Background: the flight electronics at the front of a working drone need a roof against rain. Datum: the middle of the front cross beam's top, x across, y forward, z up.

- The beam's top is 240 mm long and 40 mm wide, with a gasket 1 mm thick when clamped. M4 threads lie at x = 0 and ±85, y = -15.
- Side beams run fore and aft at its ends, from |x| = 120 to 150 and as far forward as y = 27. Under the cover their tops lie below z = 0.
- Electronics on a tray fill |x| up to 118, y up to 53 and z up to 30; a compass reaches y = 78, 15 high.
- Two antennas, 18 mm across and 24 high, stand at x = ±132, y = 9, with their tops near z = 105. Radio must pass.
- Hinge brackets stand outboard of |x| = 150 as far forward as y = 67, and outboard of 159 as far as y = 110, with their tops at z = 0.
- Folded arms pass at |x| = 175.
- At z = -26 the lower edge meets a separate chin, glued on.
- Only wind and handling loads. 100 yearly, painted.

A thin shell that radio passes through points to plastic, and its size and visible surface to a moulding. PC-ABS is tough and takes paint. The wall is 2.5 mm, but only about 1.6 to 2.3 mm on the sloping strips, 12 mm wide, that join the lower middle panel to the cheeks. PC-ABS still fills that, and it is enough for wind and handling.

The cover is widest, 314 mm, at its lower edge. From there the walls lean in by about 1 degree or more, so it leaves a plain two-plate mould. The width leaves 18 mm to the folded arms. The openings round beams and brackets lean 3 degrees, so the mould's halves can shut on each other along them.

Two domes rise to z = 109 over the antennas, with 22 mm of room inside at the top. At the back a flange stands out 9.7 mm from the wall, lies on the gasket and takes the three screws. Inside corners at flange and side walls have a 1.25 mm radius, half the wall.

The model, in CadQuery:

```python
"""Nose cover. Its flange is screwed to the front cross beam; the domes hold the radio's antennas.
The origin lies 205 mm behind the datum on the beam, at the same height, and y runs toward the tail."""

import math
import cadquery as cq

SIDES = (-1, 1)
DRAFT = 1  # degrees, on the mouldings
SHUT_OFF = math.tan(math.radians(3))  # the lean of a window's edge, along which the mould's halves shut on each other
ROOT_R = 1.25  # half a wall, in the mouldings' inside corners
CLEAR = {3: 3.4, 4: 4.5, 5: 5.5, 6: 6.6, 8: 8.4}
HINGE_Y, HINGE_Z = 250, 30  # front hinges below the origin, rear hinges above
CROSS_Y, CROSS_L, CROSS_W, CROSS_H = 205, 240, 40, 60
BEAM_L = 456
FLANGE_SCREWS = [(x, -15) for x in (-85, 0, 85)]  # cross beam, top: nose cover
CHEEK_Y = -22
SKIN = 2.5
COVER_W = 314
GASKET_T = 1
CHIN_SEAM = -26
NOSE_CHEEK = [(-297, -68), (-305, -27), (-304, 15), (-232, 82), (-196, 84), (-193.5, -68)]  # y, z
NOSE_MIDDLE = [(-291, -68), (-298, -27), (-297, 14), (-234, 70), (-195.77, 70), (-193.5, -68)]
NOSE_RAMP, NOSE_CORNER, NOSE_SHOULDER = (72, 84), (126, 272), (46, 149)  # ramp x; chamfer x, y; lean from z, to x
NOSE_DOME = (132, -214, 109, 33, 27)  # x, y, top, foot diameter, top diameter


def outline(corners, inset):
    """A closed wire through corners (x, y), moved in by inset."""
    wire = cq.Wire.makePolygon([cq.Vector(x, y, 0) for x, y in corners], close=True)
    return wire.offset2D(-inset, "intersection")[0] if inset else wire


def notch(xs, ys, z, depth):
    """A window in a moulding: a box that widens from z, upward if depth is positive."""
    width, length = abs(xs[1] - xs[0]), abs(ys[1] - ys[0])
    growth = 2 * abs(depth) * SHUT_OFF
    return (
        cq.Workplane("XY", origin=(sum(xs) / 2, sum(ys) / 2, z))
        .rect(width, length)
        .workplane(offset=depth)
        .rect(width + growth, length + growth)
        .loft(ruled=True)
    )


def is_crease(edge, shape, least):
    """Whether two faces turn by more than so many degrees at an edge."""
    middle = edge.positionAt(0.5)
    sides = [face.normalAt(middle) for face in edge.ancestors(shape, "Face").Faces()]
    return math.degrees(sides[0].getAngle(sides[-1])) > least


def slab(xs, ys, zs):
    """A box between two values on each axis."""
    (x0, x1), (y0, y1), (z0, z1) = sorted(xs), sorted(ys), sorted(zs)
    return cq.Workplane("XY", origin=(x0, y0, z0)).box(x1 - x0, y1 - y0, z1 - z0, centered=False)


def shrunk(corners, inset, radius):
    """A side view moved in by inset; its first and last corners are the open underside."""
    first, last = (
        (y + (y - y1) * 2 * inset / (z1 - z), z - 2 * inset)
        for (y, z), (y1, z1) in (corners[:2], corners[:-3:-1])
    )
    view = outline([first, *corners[1:-1], last], inset)
    return view.fillet2D(radius - inset, sorted(view.Vertices(), key=lambda v: v.Y)[2:])


def cover_plan_of(cheek, corner, inset):
    """A cover from above, with its two bevelled corners."""
    tip = min(y for y, z in cheek)
    half = [(-COVER_W / 2, -170), (-COVER_W / 2, -corner[1]), (5 - corner[0], tip - 5)]
    plan = outline(half + [(-x, y) for x, y in half[::-1]], inset)
    return plan.fillet2D(8 - inset, [v for v in plan.Vertices() if abs(abs(v.Y) - corner[1]) < 5])


def cover_body(cheek, middle, ramp, corner, shoulder, widest, inset):
    """The cover's faceted solid: two cheeks, two ramps and a middle panel, with draft above the height where it is widest."""
    half, top = COVER_W / 2, max(z for y, z in cheek) + 1
    rows = [(-half - 1, cheek), (-ramp[1], cheek), (-ramp[0], middle), (ramp[0], middle), (ramp[1], cheek), (half + 1, cheek)]
    lean = (half - shoulder[1]) / (top - shoulder[0])
    side = [
        (x - inset * math.hypot(1, lean), z)
        for x, z in ((half + 100 * lean, shoulder[0] - 100), (shoulder[1] - 30 * lean, top + 30))
    ]
    panels = cq.Solid.makeLoft(
        [shrunk(corners, inset, 6).moved(cq.Plane.named("YZ", (x, 0, 0)).location) for x, corners in rows],
        True,
    )
    sides = (
        cq.Workplane(obj=cover_plan_of(cheek, corner, inset))
        .toPending()
        .extrude(130, taper=DRAFT)
        .translate((0, 0, widest))
    )
    shoulders = (
        cq.Workplane("XZ")
        .polyline(side + [(-x, z) for x, z in side[::-1]])
        .close()
        .extrude(400, both=True)
    )
    return cq.Workplane(obj=panels).intersect(sides).intersect(shoulders)


def moulded_body(cheek, middle, ramp, corner, shoulder, widest, inset):
    """The same for the mould: the room inside is rounded where the side walls meet the roof and the end walls."""
    body = cover_body(cheek, middle, ramp, corner, shoulder, widest, inset)
    if inset:
        shape = body.val()
        body = (
            body.edges()
            .filter(lambda e: abs(e.Center().x) > ramp[1] + 1 and e.Center().z > widest + 1)
            .filter(lambda e: is_crease(e, shape, 5))
            .fillet(ROOT_R)
        )
    return body


def dome(sizes, side, inset, height):
    x, y, top, foot_d, top_d = sizes
    cone = cq.Solid.makeCone(
        foot_d / 2 - inset, top_d / 2 - inset, height - inset, cq.Vector(side * x, y, top - height)
    )
    return cq.Workplane(obj=cone).faces(">Z").edges().fillet(max(3 - inset, ROOT_R))


NOSE = (NOSE_CHEEK, NOSE_MIDDLE, NOSE_RAMP, NOSE_CORNER, NOSE_SHOULDER, CHIN_SEAM)


def nose_body(inset):
    body = moulded_body(*NOSE, inset)
    for s in SIDES:
        body = body.union(dome(NOSE_DOME, s, inset, 32 + inset))
    return body


NOSE_SEAT = CROSS_H / 2 - HINGE_Z + GASKET_T
BRACKET_Y = HINGE_Y - CHEEK_Y + 2


def nose_room():
    """What is cut from the nose for the beams and the hinge brackets."""
    return [
        notch((-200, 200), (-BEAM_L / 2 - 1, 0), NOSE_SEAT, -100),
        *[notch((s * 140, s * 200), (-BRACKET_Y, 0), NOSE_SEAT, -100) for s in SIDES],
    ]


cover = nose_body(0).cut(nose_body(SKIN))
for room in nose_room():
    cover = cover.cut(room)

# flange
cover = cover.union(
    slab(
        (2 - CROSS_L / 2, CROSS_L / 2 - 2),
        (NOSE_CHEEK[-2][0], CROSS_W / 2 - CROSS_Y),
        (NOSE_SEAT, NOSE_SEAT + SKIN),
    )
)
cover = cover.edges(
    cq.selectors.BoxSelector(
        (-CROSS_L / 2, NOSE_CHEEK[-2][0], NOSE_SEAT + SKIN - 0.5),
        (CROSS_L / 2, NOSE_CHEEK[-1][0], NOSE_SEAT + SKIN + 0.5),
    )
).fillet(ROOT_R)
cover = cover.cut(
    cq.Workplane("XY", origin=(0, 0, NOSE_SEAT))
    .pushPoints([(x, -CROSS_Y - y) for x, y in FLANGE_SCREWS])
    .circle(CLEAR[4] / 2)
    .extrude(SKIN)
)

result = cover
```
